A swinging stabiliser leg is locked by a loose pin, dropped in from above by hand. The same pin must operate a switch that proves it is home and the leg stands on its jack. Depths are from the upper plate's top face.

- The pin passes two 15 mm plates, 130 mm apart, and the leg between them, a tube 120 mm high with 4 mm walls. All holes are 17 mm wide.
- The lower plate's hole is a slot, which reaches 4 mm further inward, away from the switch lever. The leg droops and takes the pin's foot inward, until its jack bears on the floor and pushes both out again.
- Switch lever: from 161.5 to 166 mm down, beside the pin. Unpressed, it stands 3.7 mm into the path of a 16 mm pin. It has to be pressed by the pin's side.
- The pin must push past the lever under its own weight.
- At the top it takes an M6 x 10 eye screw over a 24 mm washer, which rests on the plate.
- Allow for a 1 kN side knock at the leg's end, 477 mm from the hinge; the pin is 55 mm from the hinge.
- Wet, dirty floors. 600 a year.

A 16 mm pin in 17 mm holes drops in easily even when dirty. The knock puts 1 x 477 / 55 = 8.7 kN on it, about 22 MPa in double shear. The leg clears each plate by 5 mm, so the pin bends too: half the load, 7.5 + 5 + 2 = 14.5 mm from mid-plate to mid-wall, gives 63 N m, or about 157 MPa. C45 yields above 300 MPa, so the switch and the handling settle the shape.

The lever needs the full diameter down to 166 mm. I keep it to 168 mm and add a 12 mm nose, for 180 mm in all. The nose tapers to 6 mm, which sets its tip back 5 mm per side. The lever stands in by 3.7 mm, and the pin can sit 0.5 mm off centre toward it, so where they meet, the slope comes first and wedges the lever aside. While the leg droops, the pin can hang up to 4.5 mm the other way and miss the lever; the jack then brings the pin's side against it.

Bright C45 bar already has the right diameter, so the lathe only cuts it off, turns the taper, breaks the top edge and taps M6, 14 mm deep. The washer under the eye screw serves as the head, which saves turning down larger bar. Zinc plating protects it on wet floors.

The model, in OpenSCAD:

```openscad
// Lock pin.

$fn = 96;
eps = 0.01;

LOCK_D = 16;
LOCK_L = 180;
LOCK_NOSE_L = 12;  // its nose leads it past the switch's lever
LOCK_NOSE_D = 6;
LOCK_CHAMFER = 0.5;
M6_PITCH = 1;

// The room of a blind tapped hole under z = 0, with its drilled run-out.
module tapped(d, pitch, depth) {
    translate([0, 0, -depth])
        cylinder(d = d, h = depth + eps);
    translate([0, 0, -depth - 2 * pitch])
        cylinder(d = d - pitch, h = depth + 2 * pitch + eps);
}

difference() {
    rotate_extrude()
        polygon([
            [0, -LOCK_L],
            [LOCK_NOSE_D / 2, -LOCK_L],
            [LOCK_D / 2, LOCK_NOSE_L - LOCK_L],
            [LOCK_D / 2, -LOCK_CHAMFER],
            [LOCK_D / 2 - LOCK_CHAMFER, 0],
            [0, 0]
        ]);
    tapped(6, M6_PITCH, 14);
}
```
